Requirements for the lower rail of a propeller guard on a small quadcopter, measured from the rotor axis, with angles from outboard toward the nose:
- It hangs on three posts of 3.5 mm diameter with M2 threads in their ends, on a radius of 51.2 mm at -48.5°, 20° and 88.5°.
- It ties the posts' feet together, so that they share a knock.
- The propeller turns about 11 mm above it, with tips at 44.4 mm radius. Walls must be kept off from -60° to 115°.
- Load: 20 N inward, anywhere along it.
- One is needed for each side of the aircraft, mirrored; 300 a year.
- It must be light, and quick to change on site.

An arc with three holes does the whole job. I mill it from 1.5 mm 7075-T6 sheet and leave both faces plain, so it can be turned over for the other side. Three screws from below hold it.

The rail is 3 mm wide on a radius of 50.8 mm, from -62° to 119.5°. Midway between two posts, 57.6 mm apart, 20 N inward gives at most 20 x 57.6 / 4 = 288 N mm on 2.25 mm³, or 128 MPa. The free end beyond the last post is worse: 20 x 27 / 2.25 = 240 MPa, about half the yield.

A 2.2 mm hole on the posts' radius would reach the rail's outer edge, so each hole sits in a 4.8 mm eye, blended with 1.3 mm fillets. The rail's ends are rounded. Flat sheet is weakest against a push from below, and a bent rail is simply replaced.

The model, in build123d:

```python
"""Front lower guard."""

import math
from build123d import *

M2_CLEAR = 2.2
MOTOR_PCD = 9
MOTOR_CLOCK = 7.5
GUARD_T = 1.5
GUARD_R = 50.8
GUARD_W = 3
POST_CIRCLE = 51.2
GUARD_HUB_R, GUARD_EYE_R, SPOKE_W, SPOKE_WAIST_AT, SPOKE_WAIST, SPOKE_WAIST_R = 7.2, 2.4, 3.1, 29, 0.35, 40
GUARD_FILLET, GUARD_END_R = 1.3, 0.9
FRONT_GUARD = dict(middle=20, spread=68.5, start=-62, end=119.5)


def polar(radius, angle):
    return radius * math.cos(math.radians(angle)), radius * math.sin(math.radians(angle))


def post_angles(guard):
    return [guard["middle"] + k * guard["spread"] for k in (-1, 0, 1)]


MOTOR_HOLES = [polar(MOTOR_PCD / 2, 45 + MOTOR_CLOCK + 90 * k) for k in range(4)]


def guard_outline(guard, spokes):
    """The rail with an eye at each post; spokes and hub are only for the guard's upper plate, and this rail has none."""
    inner, outer = GUARD_R - GUARD_W / 2, GUARD_R + GUARD_W / 2
    start, middle, end = guard["start"], guard["middle"], guard["end"]
    with BuildSketch() as outline:
        with BuildLine():
            for radius in (inner, outer):
                ThreePointArc(polar(radius, start), polar(radius, middle), polar(radius, end))
            for angle in (start, end):
                Line(polar(inner, angle), polar(outer, angle))
        make_face()
        fillet(outline.vertices(), GUARD_END_R)
        with Locations(*[polar(POST_CIRCLE, a) for a in post_angles(guard)]):
            Circle(GUARD_EYE_R)
        if spokes:
            Circle(GUARD_HUB_R)
            for angle in post_angles(guard):
                with Locations(Rot(0, 0, angle)):
                    Rectangle(GUARD_R, SPOKE_W, align=(Align.MIN, Align.CENTER))
        fillet(inside_corners(outline.face()), GUARD_FILLET)
        if spokes:
            for angle in post_angles(guard)[::2]:
                with Locations(Rot(0, 0, angle)):
                    add(spoke_waist(), mode=Mode.SUBTRACT)
    return outline.sketch


def spoke_waist():
    with BuildSketch() as waist:
        with Locations(*[(SPOKE_WAIST_AT, side * (SPOKE_W / 2 - SPOKE_WAIST + SPOKE_WAIST_R)) for side in (1, -1)]):
            Circle(SPOKE_WAIST_R)
        with Locations((SPOKE_WAIST_AT, 0)):
            Rectangle(SPOKE_WAIST_AT, SPOKE_W + 1, mode=Mode.INTERSECT)
    return waist.sketch


def inside_corners(face):
    """The vertices at which two edges meet at an angle."""
    def ways(vertex):
        at = Vector(vertex)
        return [e.tangent_at(k) for e in face.edges() for k in (0, 1) if (e.position_at(k) - at).length < 1e-5]
    return [v for v in face.vertices() if abs(ways(v)[0].dot(ways(v)[1])) < 0.999]


guard = FRONT_GUARD
spokes = False

with BuildPart() as plate:
    extrude(guard_outline(guard, spokes), amount=GUARD_T / 2, both=True)  # turned over for the other side
    with Locations(*[polar(POST_CIRCLE, a) for a in post_angles(guard)]):
        Hole(M2_CLEAR / 2)
    if spokes:
        with Locations(*MOTOR_HOLES):
            Hole(M2_CLEAR / 2)

result = plate.part
```
